- Closes the slot through which an infrared laser scanner and a depth camera look out of a delivery robot's bumper.
- The slot is 164 mm wide and 22 mm high with 7 mm corners, in a bumper wall 3 mm thick.
- The bumper's face is bowed in plan to a radius of about 700 mm. It is straight upright from 24 mm below the slot's middle to 19 mm above it.
- The scanner's axis stands 37 mm behind the window, in the middle of the slot.
- Rain, grit and wiping from outside; light knocks when the bumper is pushed in.
- 50 a year. It must come from behind, so that no edge shows.

Both sensors work in infrared, so the sheet has to pass that light and may otherwise be black, which hides them. I take such a polycarbonate sheet, 1 mm thick. It is thin enough to follow the bumper's bow, and tough enough for knocks. Bare polycarbonate is soft, though: grit scratches it when it is wiped, and the scratches scatter both sensors' light. I therefore take the sheet with a hard coat on its outer face, one that passes infrared too.

The outline is 180 × 34 mm. That laps the slot by 8 mm at each end and by 6 mm above and below, all of it room for the bond. The height stays inside the straight part of the bumper, so the piece curves one way only. It can be cut flat by laser and bent cold against the bumper, where it is clamped until the adhesive has set, with no mould. Bending it hot could craze the hard coat; the cold bend stretches the coat by only 0.5 / 700, or 0.07%. The corners have a radius of 4 mm. It lies against the bumper's inner face with 0.15 mm for the adhesive. The hard coat lies in this bond too, and many adhesives hold poorly on it, so I take one that the sheet's maker names for the coated face.

The part in build123d (millimetres):

```python
"""Scanner window. X points forward from the bumper's outer face, Z up from the floor; the slot's middle is at y = 0, z = 167."""

import math
from build123d import *

SIDES = (1, -1)  # left, right


def both(half, axis=0):
    """A symmetric outline from its half."""
    return [*half, *(tuple(-v if k == axis else v for k, v in enumerate(p)) for p in reversed(half) if p[axis])]


NOSE_CROWN_PLAN = 700
WALL = 3
SCANNER_Z, SCANNER_SLOT = 167, (164, 22)
SCANNER_WINDOW, SCANNER_LAYER = both([(SCANNER_SLOT[0] / 2 + 8, SCANNER_Z + side * 17, 4) for side in SIDES]), (-WALL - 1.15, 1)


def outline(corners):
    """A face from corners (u, v) or (u, v, radius)."""
    ring = corners if sum(a[0] * b[1] - a[1] * b[0] for a, b in zip(corners, [*corners[1:], corners[0]])) > 0 else corners[::-1]
    runs = []
    for before, here, after in zip([ring[-1], *ring], ring, [*ring[1:], ring[0]]):
        p = Vector(*here[:2])
        if len(here) == 2:
            runs.append([p])
            continue
        a, b = (Vector(*before[:2]) - p).normalized(), (Vector(*after[:2]) - p).normalized()
        half = math.radians(a.get_angle(b)) / 2
        back = here[2] / math.tan(half)
        runs.append([p + a * back, p + (a + b).normalized() * (here[2] / math.sin(half) - here[2]), p + b * back])
    with BuildSketch() as sketch:
        with BuildLine():
            for run, following in zip(runs, [*runs[1:], runs[0]]):
                if len(run) == 3:
                    ThreePointArc(*run)
                Line(run[-1], following[0])
        make_face()
    return sketch.sketch


BAR_RADIUS = NOSE_CROWN_PLAN + 10


def bowed(shape, gap, thickness):
    """A strip that follows the bumper's face."""
    with BuildPart() as former:
        with BuildSketch(Plane.YZ.offset(-40)):
            add(shape)
        extrude(amount=80)
        with Locations((-BAR_RADIUS, 0, 0)):
            Cylinder(BAR_RADIUS + gap, 400, rotation=(0, 0, 180), mode=Mode.INTERSECT)
    with BuildPart() as strip:
        thicken(former.faces().sort_by(Axis.X)[-1], amount=thickness)
    return strip.part


result = bowed(outline(SCANNER_WINDOW), *SCANNER_LAYER)  # the sheet's hard coat faces forward
```
